In a robot's arm this part hangs from the shoulder's roll drive and carries the rest of the arm. Datum: the roll axis and the drive's output face; the part lies ahead of that face.

- Drive output: a spigot 16 mm across and 2 mm high; six M4 threads on a 15 mm radius, the first 30° from the top; one 3 mm dowel at the top of that radius, 3 mm proud.
- Below, a cup for the next drive lies against the same plane. Four M4 screws come through it from behind, 17 mm to each side, 86 and 102 mm below the axis. It offers a ledge 144 mm below the axis.
- A 4 mm cable leaves the drive on its axis, out of a 6 mm bore, and must reach the cup's rear over its top edge, 72 mm below the axis, bending on no less than 12 mm.
- Peak moment: 75 N m in any direction.
- The front is in full view and gets touched.
- 100 a year.

The whole arm hangs on this plate, so it is milled from 7075, 13 mm thick at its middle. It is 60 mm wide round the drive, tapers to 56 mm and stands on the cup's ledge. The front is a barrel of 60 mm radius that closes in a dome at the top, and tumbling takes off the edges.

Bending through the thickness is the hard case. The weakest section runs through the drive's two lowest screws, where their holes, the recess and the cable groove leave about 310 mm³: 75 N m give some 240 MPa, about half of what the alloy yields at.

The drive's six screws are countersunk in a recess 42 mm across and 5.5 mm deep, which leaves 7.5 mm of metal to clamp and room for a cap that hides them.

The cup's screws enter blind threads 6.2 mm deep, so the front stays closed. The cable runs in a groove at the back, 5 mm wide and 10.8 mm deep, which cuts right through behind the recess. That depth, with the last 5 mm of the drive's bore, gives the cable room to turn downward on 12 mm.

The part in CadQuery (millimetres):

```python
"""Shoulder plate. From the roll drive's output down to the yaw cup.

x runs forward along the roll axis, z up; the drive's output face lies at x = 37.
"""

import math
import cadquery as cq

UPPER_ARM = 134
PITCH = {2: 0.4, 2.5: 0.45, 3: 0.5, 4: 0.7, 5: 0.8, 6: 1, 8: 1.25}
CLEARANCE = {2: 2.4, 2.5: 2.9, 3: 3.4, 4: 4.5, 5: 5.5, 6: 6.6}
SUNK_HEAD = 2.24  # ISO 10642: head over thread diameter
LEAD_IN = 0.4
LIP_GAP = 1

# Medium drive
OUT = (4, 6, 15)  # thread, count, radius
SPIGOT = 16
DOWEL = 3
DOWEL_REACH = 3

# Arm
PLATE = 13
CROWN = 60
CAP = 42
CAP_SEAT = 7.5
PLATE_HUB = 30
PLATE_HALF = 28
GUSSET_TOP = -72
LEDGE = 5
PLATE_SCREWS = (17, (-86, -102))
PLATE_WAY_WIDTH, PLATE_WAY_DEPTH = 5, 10.8  # the arm's cable bends into it at 12 mm radius

ARM_PLATE_X = 37
ARM_YAW_HUB_Z = -16
CUP_BOTTOM = ARM_YAW_HUB_Z - UPPER_ARM + LIP_GAP


def front_view(x):
    return cq.Workplane("YZ", origin=(x, 0, 0))


def turned(*corners):
    """A half section (depth, r) from the plate's back face, revolved about the roll axis."""
    return (
        cq.Workplane("XY", origin=(ARM_PLATE_X, 0, 0))
        .polyline(corners)
        .close()
        .revolve(360, (0, 0, 0), (1, 0, 0))
    )


def tap(d, depth):
    """A blind thread; its core hole goes three pitches deeper and ends in the drill's point."""
    core, floor = (d - PITCH[d]) / 2, depth + 3 * PITCH[d]
    tip = floor + core * math.tan(math.radians(20))
    return turned((0, 0), (0, d / 2), (depth, d / 2), (depth, core), (floor, core), (tip, 0))


def pilot_bore(depth):
    """The pilot bore with its lead-in."""
    r = SPIGOT / 2
    return turned((0, 0), (0, r + LEAD_IN), (LEAD_IN, r), (depth, r), (depth, 0))


def shoulder_crown():
    """The arm's front: a barrel down the plate that closes in a dome over the roll axis."""
    r = CROWN
    return (
        cq.Workplane("XZ", origin=(ARM_PLATE_X + PLATE - r, 0, 0))
        .moveTo(0, CUP_BOTTOM)
        .lineTo(-r, CUP_BOTTOM)
        .lineTo(-r, 0)
        .threePointArc((-r * math.sqrt(0.5), r * math.sqrt(0.5)), (0, r))
        .close()
        .revolve(360, (0, 0, 0), (0, 1, 0))
    )


def plate_outline():
    """The plate's front view: straight flanks, tangent to the hub and to the rounded lower corners."""
    corner_r = 1
    y, z = PLATE_HALF - corner_r, CUP_BOTTOM + LEDGE + corner_r
    flank = math.atan2(z, y) + math.acos((PLATE_HUB - corner_r) / math.hypot(y, z))
    middle = (flank - math.pi / 2) / 2
    hub_y, hub_z = PLATE_HUB * math.cos(flank), PLATE_HUB * math.sin(flank)
    end_y, end_z = y + corner_r * math.cos(flank), z + corner_r * math.sin(flank)
    mid_y, mid_z = y + corner_r * math.cos(middle), z + corner_r * math.sin(middle)
    return (
        front_view(ARM_PLATE_X)
        .moveTo(-y, z - corner_r)
        .lineTo(y, z - corner_r)
        .threePointArc((mid_y, mid_z), (end_y, end_z))
        .lineTo(hub_y, hub_z)
        .threePointArc((0, PLATE_HUB), (-hub_y, hub_z))
        .lineTo(-end_y, end_z)
        .threePointArc((-mid_y, mid_z), (-y, z - corner_r))
        .close()
    )


part = plate_outline().extrude(PLATE + 1).intersect(shoulder_crown())

# Cap recess
part = part.cut(front_view(ARM_PLATE_X + CAP_SEAT).circle(CAP / 2).extrude(PLATE))

# The face that goes on the drive's output: pilot bore and dowel hole
part = part.cut(pilot_bore(CAP_SEAT))
part = part.cut(
    front_view(ARM_PLATE_X).center(0, OUT[2]).circle(DOWEL / 2).extrude(DOWEL_REACH + 1)
)

# Clearance and countersink for ISO 10642
part = (
    part.copyWorkplane(front_view(ARM_PLATE_X + CAP_SEAT))
    .polarArray(OUT[2], 0, 360, OUT[1])
    .cskHole(CLEARANCE[OUT[0]], SUNK_HEAD * OUT[0], 90)
)

# Plate screws
thread = tap(4, 6.2)
for z in PLATE_SCREWS[1]:
    for side in (1, -1):
        part = part.cut(thread.translate((0, side * PLATE_SCREWS[0], z)))

# Cable way
way_end = GUSSET_TOP - 5
part = part.cut(
    front_view(ARM_PLATE_X)
    .center(0, way_end / 2)
    .slot2D(-way_end + PLATE_WAY_WIDTH, PLATE_WAY_WIDTH, 90)
    .extrude(PLATE_WAY_DEPTH)
)

result = part
```
